- Carries a scanning sonar across the bow of an underwater vehicle. It comes off whenever the electronics behind it are drawn, and must go back at the same angle.
- Datum: the vehicle's centre plane, on the bar's axis.
- Starboard seat: face 143 mm out, with a 90° vee 20 mm wide and 4.5 mm deep, running level fore and aft. Port seat: flat face 150.5 mm out. Both have a 9 mm hole for an M8 x 50 bolt from outside.
- Welding and paint shift the seats' spacing slightly.
- The sonar's clamp: bore 25 mm, 22 mm wide, at the centre. It points 35° below ahead and has a 3.03 mm pin hole 7.5 mm to port.
- Load: 260 N aft, anywhere along the sonar, which reaches 206 mm to port. The sonar's axis lies 80 mm from the bar's, the way the clamp points.
- Sea water; one a year.

The angle has to survive every service, so the starboard end is a wedge with 45° flanks that its bolt draws into the vee. Its tip is 12 mm wide and stops 0.5 mm above the vee's floor, so only the flanks touch. The port end stops 1.6 mm short of its seat. A shim fills what welding and paint leave of that gap, so the bolts don't pull the frame together.

The bar is solid 25 mm 6061, which fits the clamp and leaves metal round an M8 thread, 20 mm deep, in each end. At mid-span 260 N gives about 19 N m. On the sonar's end it adds half of 260 x 0.206 = 54 N m, so the bar sees about 46 N m, or 30 MPa before the pin's hole is counted. The sonar's axis is 80 x sin 35° = 46 mm below the bar's, so the same load twists the bar by 12 N m. That adds only 4 MPa of shear, and the wedge's flanks stay closed on the vee with about 4 kN on their bolt; an M8 tightened to 15 N m gives about 9 kN.

It is faced and tapped on the lathe, 296 mm long, and the wedge is milled. The 2.98 mm hole for a press-fit 3 mm pin is reamed last, located from the wedge. It runs right through at 35° below ahead, so the pin sets the clamp's direction.

The part in CadQuery (millimetres):

```python
"""Sonar bar. The origin is the brief's datum: x points aft, y up and z to port."""

from math import cos, radians, sin, tan
import cadquery as cq

PITCH = {3: 0.5, 4: 0.7, 5: 0.8, 6: 1, 8: 1.25, 10: 1.5}
CORE = {3: 2.5, 4: 3.3, 5: 4.2, 6: 5, 8: 6.8, 10: 8.5}
RUN_OUT = 3  # pitches drilled under a blind thread
POINT = tan(radians(31))  # 118 degree drill
WASHER = {8: (8.4, 16, 1.6), 10: (10.5, 20, 2)}  # ISO 7089
TUBE_D = 25
TUBE_R = TUBE_D / 2
CAGE_X = 165
SLEEVE_L = 29
SONAR_BAR_TAP = 20
KEY_HEAD_L = 9.5
VEE_W = 20
VEE_DEPTH = 4.5
VEE_GAP = 0.5
BAR_SHIM = WASHER[8][2]
KEY_FACE = TUBE_R + KEY_HEAD_L
BAR_ENDS = (KEY_FACE - VEE_DEPTH + VEE_GAP - CAGE_X, CAGE_X - SLEEVE_L / 2 - BAR_SHIM)
WEDGE_TIP = VEE_W / 2 - VEE_DEPTH + VEE_GAP
BAR_PIN_D = 3
BAR_PIN_X = 7.5
BAR_PIN_TIGHT = 0.02
BOW_DROOP = 35
UP, DOWN = 1, -1


def tap(z, along, size, depth):
    """A tapped hole on the z axis, with its core drilled deeper to a point."""
    core_r = CORE[size] / 2
    core_depth = depth + RUN_OUT * PITCH[size]
    profile = [
        (0, 0),
        (size / 2, 0),
        (size / 2, depth),
        (core_r, depth),
        (core_r, core_depth),
        (0, core_depth + core_r * POINT),
    ]
    return (
        cq.Workplane("XZ")
        .polyline([(r, z + along * d) for r, d in profile])
        .close()
        .revolve(360, (0, 0, 0), (0, 1, 0))
    )


BAR_PIN_WAY = cq.Vector(-cos(radians(BOW_DROOP)), -sin(radians(BOW_DROOP)), 0)
BAR_PIN_AT = cq.Vector(0, 0, BAR_PIN_X)

keyed, plain = BAR_ENDS
part = cq.Workplane("XY", origin=(0, 0, keyed)).circle(TUBE_R).extrude(plain - keyed)
for side in (-1, 1):
    flank = [(side * WEDGE_TIP, keyed), (side * TUBE_D, keyed), (side * TUBE_D, keyed + TUBE_D - WEDGE_TIP)]
    part = part.cut(cq.Workplane("YZ").polyline(flank).close().extrude(TUBE_D, both=True))
part = part.cut(tap(keyed, UP, 8, SONAR_BAR_TAP))
part = part.cut(tap(plain, DOWN, 8, SONAR_BAR_TAP))
pin_hole = (
    cq.Workplane(cq.Plane(BAR_PIN_AT, cq.Vector(0, 0, 1), BAR_PIN_WAY))
    .circle((BAR_PIN_D - BAR_PIN_TIGHT) / 2)
    .extrude(TUBE_D, both=True)
)

result = part.cut(pin_hole)
```
